The steel work table of a welding positioner must be electrically insulated from the drive below it. Three dowels still have to locate it and carry the drive's torque. Design the insulating piece between dowel and table.

The steel dowels are 12 mm in diameter and stand on a 140 mm circle round the table's axis. They pass through 18 mm holes in the table's web, which is 8 mm thick, and end 7.5 mm above its underside, with a chamfer 2.5 mm long at the tip. Insulating discs are clamped against both faces of the web, and that clamping force must go into the steel.

If the clamping slips, the three dowels take the drive's peak of 1,400 N m by themselves, in either direction. The table is lifted off for service, so the dowels must slide out while your part stays in the table. It works dry, near warm steel. With three in each table, we need 120 a year.

Each dowel may carry 1,400 / 0.07 / 3 = 6,670 N. Over 12 mm and the 4.6 mm of bore between its lower chamfer and the dowel's that is 121 MPa, a pressure at which an ordinary thermoplastic would creep and let the table shift. Phenolic laminate insulates and keeps its shape; the supplier must confirm its strength at this pressure.

The piece is a plain ring, turned in two chuckings. Its outside is 18.06 mm, a press fit in the 18 mm hole, so it stays in the table. To slide on the dowel with very little play, the bore must measure 12.02 mm in the table. But the press fit closes it by about 0.06 mm: turned to 12.02 mm, it would shrink to 11.96 mm, and the dowel would not slide. So the bore is turned to 11.9 mm, which the press fit closes to 11.84 mm, and is reamed to 12.02 mm once the bush sits in the table. About 3 mm of laminate lies between dowel and steel.

It is 7.5 mm long in the 8 mm web and sits flush with the underside. The upper disc therefore rests on steel and not on the bush. All edges have 0.5 mm chamfers, which lead the bush into its hole and the dowel into the bush. Reaming leaves 0.4 mm of those in the bore.

The model, in CadQuery:

```python
"""Dowel bush."""

import cadquery as cq

SLIDE = 0.02
TABLE_WEB = 8
TABLE_DOWEL_D = 12

DOWEL_BUSH_D = 18
BUSH_L = TABLE_WEB - 0.5
REAM_STOCK = 0.12  # the press fit closes the bore by 0.06; it is reamed to 12.02 in the table

# every outer corner has a lead-in chamfer
bush = (
    cq.Workplane("XY")
    .circle((DOWEL_BUSH_D + 0.06) / 2)
    .circle((TABLE_DOWEL_D + SLIDE - REAM_STOCK) / 2)
    .extrude(BUSH_L)
    .faces("|Z")
    .edges()
    .chamfer(0.5)
)

result = bush
```
